In a laser cleaning head, a 20 mm wide beam of 1.5 kW at 1,064 nm drops from the lid to a scanner block. This piece encloses it, so that no dust drifts into the beam and no stray light reaches the electronics beside it. The lid's underside and the block's top face are 176 mm apart. Each has a round recess, 36.5 mm in diameter and 3 mm deep, on the beam's axis. Lid and block are fixed to a common back plate, and nothing else loads the piece. We build 200 heads a year, one piece in each.

The two recesses can hold a plain tube without screws or glue. From floor to floor they measure 176 + 6 = 182 mm, so I cut the tube to 181.5. The 0.5 mm of end play means it never props the lid off its seat, and it stays at least 2.5 mm inside each recess.

Outside it is 36 mm, loose by 0.5 in the recesses. The 30 mm bore leaves 5 mm all round the beam. That makes a 3 mm wall, stiff enough to saw cleanly.

Drawn 6061 tube only has to be sawn to length and deburred. Aluminium conducts away the heat of stray light, and black anodising weakens that light where a bright bore would pass it on. The dye must absorb at 1,064 nm, which not every black does.

The part in CadQuery (millimetres):

```python
"""Beam tube."""

import cadquery as cq

HEAD_TOP = 68
LID_T = 10
SCAN_Z = -150
BEAM_BORE = 30
BLOCK_H = 64

BACK_TOP = HEAD_TOP - LID_T
BEAM_TUBE_D, BEAM_TUBE_SUNK = 36, 3
BEAM_TUBE_LENGTH = BACK_TOP - SCAN_Z - BLOCK_H / 2 + 2 * BEAM_TUBE_SUNK - 0.5

result = (
    cq.Workplane("XY")
    .circle(BEAM_TUBE_D / 2)
    .circle(BEAM_BORE / 2)
    .extrude(BEAM_TUBE_LENGTH)
)
```
